Inside a robot joint's hollow motor shaft, which has a 15.5 mm bore and spins at 3,000 rpm, a slow tube must shield the wires and carry the output's rotation back to an encoder. From the front end of the output plate's 13 mm H7 bore, which is 12 mm long, these follow along the axis: the face of the gear's hub at 26 mm, against which a 4.5 mm wide V-ring for a 13 mm shaft seals; an encoder hub with a 14.04 mm bore from 114.6 mm, its M2.5 set screw at 118 mm; and a wire guide at 120.8 mm. Another wire guide ends where the 13 mm bore begins. A liner of 10.8 mm outside diameter lies within. The torque is only seal and bearing drag, but any slip falsifies the joint's angle; 1,500 a year.

Shaft and liner leave a ring between 15.5 and 10.8 mm. A drawn 6061 tube of 14 mm with a 1.5 mm wall fits it, with 0.75 mm of air to the spinning shaft and an 11 mm bore for the liner. Only its ends and one groove need turning.

The front seat is turned to 13.04 mm, h6. In the H7 bore at least 0.04 − 0.018 − 0.011 = 0.011 mm of interference remains, so the press fit alone turns the encoder without slip.

A groove 0.5 mm deep and 4.5 mm wide ends at the gear hub's face. It gives the V-ring its 13 mm seat, and its wall backs the ring against the push of its lip.

At the rear, two flats 13.6 mm across give the set screw a place to bear, so the hub cannot creep round. The tube is 119.8 mm long and stops 0.5 mm short of the wire guide at each end.

CAD program (OpenSCAD, mm):

```openscad
// Cable tube 17. The front end of the output plate's 13 mm bore is at z = 1; +z runs to the encoder.

$fn = 96;
eps = 0.01;

TUBE_PRESS = 0.04;
PILOT = 3;  // height of the adapter's two pilots
HUB = 7;
FRONT_WALL = 12;
BELL = 8;
GENERATOR_HUB = 6;
V_RING = 4.5;
CODE_DISC = 1;
READ_GAP = 0.5;
HEAD_HEIGHT = 1.5;
BEARING_PLATE = 4;
PLATE_LIP = 0.8;
CABLE_TUBE_WALL = 1.5;
TUBE_FLAT = 0.2;
GUIDE_GAP = 0.5;
HIGH_SPACER = 9;
PCB = 1.6;
GUIDE_LENGTH = 4;
HUB_LENGTH = HIGH_SPACER + BEARING_PLATE - PLATE_LIP - HEAD_HEIGHT - READ_GAP;  // with its bearing it sets the output encoder's gap

// Joint drive of size 17
plate = 6;
gear = 37;
spline = 10;
motor = 22;
tube = 14;
brake_height = 14;

tube_seat = tube - 1;
spacer = brake_height + 8;
z_case = plate + gear;
z_motor = z_case + FRONT_WALL + 1.5;
z_bell = z_motor + motor + 3.5;
z_brake = z_bell + BELL;
z_board = z_brake + spacer;
z_disc = z_board + PCB + HEAD_HEIGHT + READ_GAP;
z_holder = z_board + PCB + HIGH_SPACER + BEARING_PLATE;
z_generator = z_case - spline - GENERATOR_HUB;
z_v_ring = z_generator - V_RING;

// Cable tube ends and radii
front = GUIDE_LENGTH - PILOT + GUIDE_GAP;
rear = z_disc + HUB_LENGTH - GUIDE_LENGTH - GUIDE_GAP;
bore = tube / 2 - CABLE_TUBE_WALL;
seat = (tube_seat + TUBE_PRESS) / 2;
chamfer = 0.3;

module sleeve(bore, outside, start, end) {
    rotate_extrude()
        translate([bore / 2, start])
            square([(outside - bore) / 2, end - start]);
}

module two_flats(across, start, end) {
    for (x = [-across / 2 - 4, across / 2])
        translate([x, -across / 2, start])
            cube([4, across, end - start]);
}

module cable_tube_profile() {
    polygon([
        [bore, front],
        [seat - chamfer, front],
        [seat, front + chamfer],
        [seat, plate + HUB],
        [tube / 2, plate + HUB],
        [tube / 2, rear - chamfer],
        [tube / 2 - chamfer, rear],
        [bore + chamfer, rear],
        [bore, rear - chamfer]
    ]);
}

// from precision drawn tube, h9, so that the encoder hub slides on
module cable_tube() {
    difference() {
        rotate_extrude() cable_tube_profile();
        sleeve(tube_seat, tube + 2 * eps, z_v_ring, z_generator);  // the V-ring's seat, whose wall backs the ring
        two_flats(tube - 2 * TUBE_FLAT, z_disc + CODE_DISC, z_holder);
    }
}

cable_tube();
```
